Low water in an incubator's heating tank is reported by a float switch that hangs through the tank roof. This part holds the switch. Heights are from the roof's outer face.

- Switch: M16 x 1.5 plug, 12 mm long, under a 22 mm hexagon 8 mm high. Its 12 mm body ends 52 mm below the plug's seat.
- The chamber's top lies 42 mm below the roof face, and the switch must end clear above it.
- Roof: 1.2 mm stainless 304. Its hole may be cut to suit.
- Insulation 24 mm thick lies on the roof, with a 40 mm hole around the switch. A spanner must reach the hexagon.
- Warm water to 65 °C, vented, for the cabinet's life.
- 3,000 a year.

A 1.2 mm roof cannot hold an M16 thread, so the thread needs its own body, welded watertight. Stainless 304 matches the roof. The part is round with a thread, so it is turned from bar.

Height comes first. At 20 mm, the switch's hexagon starts just below the top of the insulation and ends 4 mm above it, where a spanner reaches it. The switch then ends 32 mm below the roof face, 10 mm above the chamber.

The outside is 22 mm, leaving 3 mm of wall around the thread. I tap 15 mm deep for the 12 mm plug, so it seats on the face before the thread runs out. Below that, a 14.5 mm bore passes the 12 mm body. A 19 mm spigot, 2 mm long, drops through the roof and centres the boss for welding.

The model, in build123d:

```python
"""Boss."""

from build123d import *

BOSS_D, BOSS_H, BOSS_SPIGOT, BOSS_THREAD, BOSS_PITCH = 22, 20, 19, 16, 1.5


def post(d, z0, z1, spots=((0, 0),), sides=0, taper=0, mode=Mode.ADD):
    """Round, or a polygon d across its flats, from z0 to z1."""
    with BuildSketch(Plane.XY.offset(z0)) as foot, Locations(*spots):
        RegularPolygon(d / 2, sides, major_radius=False) if sides else Circle(d / 2)
    extrude(foot.sketch, z1 - z0, taper=taper, mode=mode)


def turned(profile, bore=0):
    with BuildPart() as part:
        with BuildSketch(Plane.XZ):
            Polygon((bore / 2, profile[0][1]), *profile, (bore / 2, profile[-1][1]), align=None)
        revolve(axis=Axis.Z)
    return part.part


BOSS = [(BOSS_SPIGOT / 2, -2), (BOSS_SPIGOT / 2, 0), (BOSS_D / 2, 0), (BOSS_D / 2, BOSS_H)]
BOSS_TAPPED = 15

with BuildPart() as part:
    add(turned(BOSS, BOSS_THREAD - BOSS_PITCH))
    post(BOSS_THREAD, BOSS_H - BOSS_TAPPED, BOSS_H, mode=Mode.SUBTRACT)

result = part.part
```
